Four of these carry a 1.4 kg guitar pedal on stage floors and stop it sliding. They have to hold its steel bottom plate on as well. The plate is 1.5 mm thick and has a 3.4 mm hole under each M3 tapped boss of the case. The boss is threaded 8 mm deep. Plate and boss must stay pressed together, because that joint earths the plate.

A player who stands on the toe end puts about 400 N on each of the two front ones. No metal may touch the floor, and the pedal should stay low, so keep to 12 mm in height. The plate comes off with an ordinary screwdriver whenever the battery is changed. We use 40,000 a year.

One screw can hold both foot and plate if the foot itself is the spring in the joint. A 2.5 mm rubber seat is squeezed between a washer and the plate, and keeps pressing the plate onto the boss. An M3 × 10 screw reaches 5.5 mm into the thread.

The foot is compression moulded in 70 Shore A rubber, 9.7 mm high. It narrows from 16.4 mm at the plate to 13.4 mm at the sole, so it leaves the mould easily. A pocket 8 mm wide at the sole takes the 7 mm washer and a screwdriver. It is 7.2 mm deep, which leaves the screw's head 4.3 mm off the floor.

Just above the sole's rounded edges the section is about 100 mm², so 400 N gives 4 MPa. That will squash the rubber well down while someone stands on it. Whether the head stays clear then is to be tested.

The model, in CadQuery:

```python
"""Foot. 70 Shore A; its squeezed seat holds the plate to the base's bare bosses, which earth it."""

import math

import cadquery as cq

FOOT_D, FOOT_SOLE, FOOT_H = 16.4, 13.4, 9.7
FOOT_SEAT, FOOT_HOLE = 2.5, 3.4

# the side leaves the top edge along (-0.03, -1) and bulges outward
inset = (FOOT_D - FOOT_SOLE) / 2
lean = math.atan2(inset, FOOT_H) - math.atan(0.03)
side_sag = math.hypot(inset, FOOT_H) / 2 * math.tan(lean / 2)

foot = (
    cq.Workplane("XZ")
    .moveTo(FOOT_D / 2, FOOT_H)
    .sagittaArc((FOOT_SOLE / 2, 0), side_sag)
    .lineTo(4, 0)
    .lineTo(3.7, FOOT_H - FOOT_SEAT)
    .lineTo(FOOT_HOLE / 2, FOOT_H - FOOT_SEAT)
    .lineTo(FOOT_HOLE / 2, FOOT_H)
    .close()
    .revolve(360, (0, 0, 0), (0, 1, 0))
    .faces("<Z")
    .edges()
    .fillet(0.8)
)

result = foot
```
